Six motor leads, tied into an upright stack 58 mm high, run in a level loop that opens and closes as a truck's drive steers. This part carries the loop and holds its fixed end. Heights are from the flat steel plate it stands on; u and v are level, square axes through the steering axis. The stack's underside is at 253 mm and crosses the line u = -25 anywhere from v = 147 to 284. The fixed end sits in a block clamp 20 mm wide, 20 mm deep and 84 mm tall, with two M4 screws 69 mm apart and a 4 mm peg between them; its back is at u = 100, its middle at v = 55 and 282 mm high. The loop weighs 0.8 kg and pulls on the clamp with about 15 N. The part must come off with hand tools so that the drive can be lifted out. 40 a year.

The leads slide here at every steering move, so they must meet a round edge and nothing else. The part is one piece of 6.35 mm S235, laser-cut, bent and zinc-plated. Its top bend, 13.7 mm in outer radius, is the crest. It runs from v = 135 to 300, past both ends of the crossing, and leaves 0.5 mm for glide tape.

From the crest the shelf falls away at 12°, clear of the leads, and narrows to a 20 mm ear that turns up behind the clamp. The sheet is thick enough to take the M4 threads directly.

Below, a leg 40 mm wide stands on a foot with two M6 screws and a hole for a locating pin. The pin holds the foot's place but not its angle: it stands midway between the screws, which are 22 mm apart, and their 0.3 mm of play each way lets the rest turn by 1.6°, or 5 mm at the clamp. So scribe the plate along the foot at the first fitting, and set the rest to that line after service. 15 N at 282 mm bends the leg with about 16 MPa.

CAD program (build123d, mm):

```python
"""Loop rest. Stands on the drive plate. The service loop slides on its round crest, and its upright ear takes the fixed clamp.
x and y are the brief's u and v. z counts from the floor under the truck; the top of the drive plate, the brief's zero, is at z = 376.76."""

from math import atan2, cos, pi, radians, sin, tan
from build123d import *

PLATE = 6.35
HEAVY = 15.88
CLEAR = {3: 3.4, 4: 4.5, 5: 5.5, 6: 6.6, 8: 9, 10: 11, 12: 13.5, 16: 17.5}  # ISO 273 medium
CORD_D = 10
DRIVE_DECK_Z = 345
DRIVE_DECK_TOP = DRIVE_DECK_Z + HEAVY
FORK_CABLE_D = 5.5
MODULE = 3
GEAR_TEETH = 90
PINION_TEETH = 18
PINION_Y = MODULE * (GEAR_TEETH + PINION_TEETH) / 2
DRIVE_PLATE_TOP = DRIVE_DECK_TOP + HEAVY
POWER_Z = 470
LOGIC_Z = 675
UNITS = {  # u, z, width, height, depth
    "Pump controller": (-128, POWER_Z, 100, 120, 50),
    "Traction controller": (12, POWER_Z, 156, 120, 50),
    "Steering controller": (140, POWER_Z, 90, 120, 50),
    "Main contactor": (335, POWER_Z, 66, 100, 56),
    "Main fuse": (243, POWER_Z, 110, 120, 50),
    "Navigation computer": (-110, LOGIC_Z, 150, 110, 50),
    "Safety controller": (60, LOGIC_Z, 170, 110, 50),
    "Converter": (190, LOGIC_Z, 80, 110, 50),
}
PUMP, TRACTION, STEERING, CONTACTOR, FUSE, NAVIGATION, SAFETY, CONVERTER = UNITS
CORE = {70: 15, 50: 13.5, 35: 12, 25: 10, 6: 6}  # mm2: diameter over the insulation
TOP, FACE, FOOT = 1, 0, -1
PLUS, MINUS, SIGNAL = 14, 31, 44  # lanes, measured from the electrical plate
PORTS = {  # side of the unit, u, lane (on the face: height above the middle), diameter of the cable
    PUMP: {"plus": (TOP, -104, PLUS, CORE[25]), "minus": (TOP, -104, MINUS, CORE[25]), "enable": (TOP, -104, SIGNAL, 4), "CAN in": (TOP, -130, SIGNAL, 5), "CAN out": (FOOT, -110, PLUS, 5),
           "key in": (FOOT, -130, MINUS, 4), "motor plus": (FACE, -104, 36, CORE[25]), "motor minus": (FACE, -126, 36, CORE[25]), "valve": (FACE, -140, 14, 5), "pressure": (FACE, -156, -10, 4)},
    TRACTION: {"plus": (TOP, 62, PLUS, CORE[50]), "minus": (TOP, 62, MINUS, CORE[50]), "torque off": (TOP, 40, SIGNAL, 4), "CAN in": (FOOT, -36, PLUS, 5), "CAN out": (FOOT, 60, PLUS, 5),
               "key in": (FOOT, 40, MINUS, 4), "key out": (FOOT, -16, MINUS, 4), "U": (FACE, -18, 10, CORE[35]), "V": (FACE, 0, 10, CORE[35]), "W": (FACE, 18, 10, CORE[35]), "encoder": (FACE, 60, 45, 6)},
    STEERING: {"plus": (TOP, 160, PLUS, CORE[6]), "minus": (TOP, 160, MINUS, CORE[6]), "torque off": (TOP, 120, SIGNAL, 4), "CAN in": (FOOT, 120, PLUS, 5),
               "key in": (TOP, 142, SIGNAL, 4), "key out": (FOOT, 150, MINUS, 4), "motor": (FACE, PINION_Y, 20, 12), "encoder": (FACE, PINION_Y, 44, 5)},
    CONTACTOR: {"in": (TOP, 343, SIGNAL, CORE[70]), "out": (FACE, 335, -25, CORE[70]), "coils": (FACE, 335, 28, 5)},
    FUSE: {"plus": (FACE, 235, -25, CORE[70]), "minus": (FACE, 267, 12, CORE[70]), "control minus": (TOP, 210, SIGNAL, 4),
           "steering plus": (TOP, 212, PLUS, CORE[6]), "steering minus": (TOP, 212, MINUS, CORE[6]), "traction plus": (TOP, 240, PLUS, CORE[50]), "traction minus": (TOP, 240, MINUS, CORE[50]),
           "pump plus": (TOP, 266, PLUS, CORE[25]), "pump minus": (TOP, 266, MINUS, CORE[25])},
    NAVIGATION: {"rear scanner": (TOP, -150, 12, 5), "antenna": (TOP, -90, SIGNAL, 5), "safety": (TOP, -62, SIGNAL, 5), "battery": (FOOT, -155, MINUS, 5), "CAN": (FOOT, -130, SIGNAL, 5),
                 "supply": (FACE, -62, -19, 5), "display": (FACE, -62, 35, 5), "lamps": (FACE, -62, -45, 4), "front scanner": (FACE, -160, -42, 5)},
    SAFETY: {"rear scanner": (TOP, 0, 20, 5), "height": (TOP, 14, 28, 5), "far stop": (TOP, 28, 36, 5), "navigation": (TOP, 0, SIGNAL, 5),
             "forks": (TOP, 86, 14, FORK_CABLE_D), "near stop": (TOP, 106, 26, 5), "limit": (TOP, 120, 35, 4), "supply": (TOP, 96, SIGNAL, 5),
             "pump": (FOOT, 0, SIGNAL, 4), "traction": (FOOT, 40, SIGNAL, 4), "steering": (FOOT, 120, SIGNAL, 4),
             "brake": (FACE, 30, 20, 5), "speed": (FACE, 46, -9, 6), "hand control": (FACE, 90, 30, CORD_D), "panel": (FACE, 62, 44, 4),
             "angle": (FACE, 2, -30, 5), "angle check": (FACE, 122, 15, 5), "front scanner": (FACE, 118, -5, 5), "contactor": (FACE, 118, -30, 5)},
    CONVERTER: {"key": (FACE, 180, 42, 5), "minus": (FOOT, 210, SIGNAL, 4), "out": (TOP, 180, SIGNAL, 5), "lamps": (FACE, 204, 22, 5),
                "computer": (FACE, 180, -19, 5), "key out": (FOOT, 180, SIGNAL, 4)},
}
LOOP_TURN = 12
LOOP_Z = 630
LOOP_WEB = 1
LOOP_FIXED, LOOP_MOVING = (90, 65), (8, -55)  # where the loop leaves each clamp
LOOP_LEADS = {lead: PORTS[unit][lead][3] for unit, lead in [*((TRACTION, phase) for phase in "UVW"), (SAFETY, "speed"), (TRACTION, "encoder"), (SAFETY, "brake")]}  # lowest first
LOOP_STACK = sum(LOOP_LEADS.values()) + LOOP_WEB * (len(LOOP_LEADS) - 1)
LOOP_CLAMP, LOOP_CLAMP_PITCH, LOOP_PEG = (20, LOOP_STACK + 26, 20), LOOP_STACK + 11, (4, 3)
LOOP_CLAMP_Z = LOOP_Z + LOOP_STACK / 2
LOOP_TOP = LOOP_CLAMP_Z + LOOP_CLAMP[1] / 2
REST_U, REST_V, REST_SLOPE, REST_KNEE, REST_SHELF_ENDS, REST_NECK = -25, (135, 300), 12, (75, 110), (30, 10), 20
REST_LEG_W, REST_FLARE_Z, REST_FOOT, REST_SCREW, REST_BEND = 40, (520, 590), 38, (24, 22), PLATE + 1
REST_PIN = (4, 16)
GLIDE_T = 0.5
UP, DOWN, FORE, AFT, NEAR, FAR = (0, 0, 1), (0, 0, -1), (-1, 0, 0), (1, 0, 0), (0, -1, 0), (0, 1, 0)
CUT = Mode.SUBTRACT


def slope(angle):
    return tan(radians(angle))


def beside(path, by):
    """The parallel of an open outline, to its left."""
    heads = [atan2(b[1] - a[1], b[0] - a[0]) for a, b in zip(path, path[1:])]
    out = []
    for (x, y, *r), before, after in zip(path, heads[:1] + heads, heads + heads[-1:]):
        turn = (after - before + pi) % (2 * pi) - pi
        way, reach = before + turn / 2, by / cos(turn / 2)
        out.append((x - reach * sin(way), y + reach * cos(way), *(v - by * (1 if turn > 0 else -1) for v in r)))
    return out


def outline(*corners):
    """The face inside a closed outline."""
    with BuildSketch() as sketch:
        with BuildLine():
            FilletPolyline([c[:2] for c in corners], radius=[c[2] if len(c) > 2 else 0 for c in corners], close=True)
        make_face()
    face = sketch.face()
    return face if face.normal_at().Z > 0 else -face


def folded(path, t):
    """The section of a sheet that lies along an open outline, to its left (to its right if t is negative)."""
    return outline(*path, *beside(path, t)[::-1])


def facing(way, *points):
    """Seats whose z points that way; on upright faces their y points up."""
    across = AFT if way in (UP, DOWN) else Vector(UP).cross(Vector(way))
    return [Plane(point, x_dir=across, z_dir=way).location for point in points]


def grid(seat, along, across, lift=0):
    """Four seats at the corners of a rectangle; two, if one pitch is 0."""
    return [seat * Pos(u, v, lift) for u in sorted({-along / 2, along / 2}) for v in sorted({-across / 2, across / 2})]


def ramp(x, z, angle):
    """A seat on the plane y = 0 that rises toward +x."""
    return Pos(x, 0, z) * Rot(Y=-angle)


def holes(seats, d, depth):
    with Locations(*seats):
        Cylinder(d / 2, depth, align=(Align.CENTER, Align.CENTER, Align.MAX), mode=CUT)


LOOP = Rot(Z=LOOP_TURN)
LOOP_CLAMPS = [LOOP * seat for seat in (*facing(FORE, (LOOP_FIXED[0] + LOOP_CLAMP[2] / 2, LOOP_FIXED[1] - LOOP_CLAMP[0] / 2, LOOP_CLAMP_Z)),
                                        *facing(NEAR, (LOOP_MOVING[0] + LOOP_CLAMP[0] / 2, LOOP_MOVING[1] + LOOP_CLAMP[2] / 2, LOOP_CLAMP_Z)))]
LOOP_CLAMP_SEATS = [seat for clamp in LOOP_CLAMPS for seat in grid(clamp, 0, LOOP_CLAMP_PITCH, LOOP_CLAMP[2])]
REST_PIN_SEAT = LOOP * Pos(REST_U - REST_SCREW[0], REST_V[0] + REST_LEG_W / 2, DRIVE_PLATE_TOP + PLATE)
REST_SEATS = grid(REST_PIN_SEAT, 0, REST_SCREW[1])
CREST_R = REST_BEND + PLATE
CREST_Z = LOOP_Z - GLIDE_T + CREST_R * (slope(45 + REST_SLOPE / 2) - 1)
REST_SHELF = ramp(REST_U, CREST_Z, -REST_SLOPE)


def on_shelf(along):
    return tuple((REST_SHELF * Pos(along, 0)).position)[::2]


(near, far), (waist, shoulder), foot_z = REST_V, REST_FLARE_Z, DRIVE_PLATE_TOP + PLATE
ear_u, ear_v = LOOP_FIXED[0] + LOOP_CLAMP[2] / 2, LOOP_FIXED[1] - LOOP_CLAMP[0]
length = (ear_u - REST_U) / cos(radians(REST_SLOPE))
root, neck = REST_SHELF_ENDS[0], length - REST_SHELF_ENDS[1]
with BuildPart() as rest:
    leg = [(REST_U - REST_FOOT, foot_z), (REST_U, foot_z, REST_BEND), (REST_U, shoulder)]
    crest = [(REST_U, shoulder), (REST_U, CREST_Z, CREST_R), on_shelf(root)]
    ear = [on_shelf(neck), (*on_shelf(length), REST_BEND), (ear_u, LOOP_TOP)]
    for line, v, width in ((leg, near, REST_LEG_W), (crest, near, far - near), (ear, ear_v, LOOP_CLAMP[0])):
        extrude(Pos(0, v) * (Plane.XZ * folded(line, -PLATE)), width, dir=FAR)
    extrude(Plane.YZ.offset(REST_U) * outline((near + REST_LEG_W, waist), (far, shoulder), (near + REST_LEG_W, shoulder)), PLATE)
    extrude(REST_SHELF * outline((root, near), (*REST_KNEE, 30), (neck - REST_NECK, ear_v), (neck, ear_v), (neck, ear_v + LOOP_CLAMP[0]), (root, far)), -PLATE)
    holes([LOOP.inverse() * seat for seat in REST_SEATS], CLEAR[6], PLATE)
    holes([LOOP.inverse() * REST_PIN_SEAT], CLEAR[REST_PIN[0]], PLATE)
    holes([LOOP.inverse() * seat for seat in LOOP_CLAMP_SEATS[:2]], 4, LOOP_CLAMP[2] + PLATE)
    holes([LOOP.inverse() * LOOP_CLAMPS[0]], CLEAR[LOOP_PEG[0]], PLATE)

result = rest.part
```
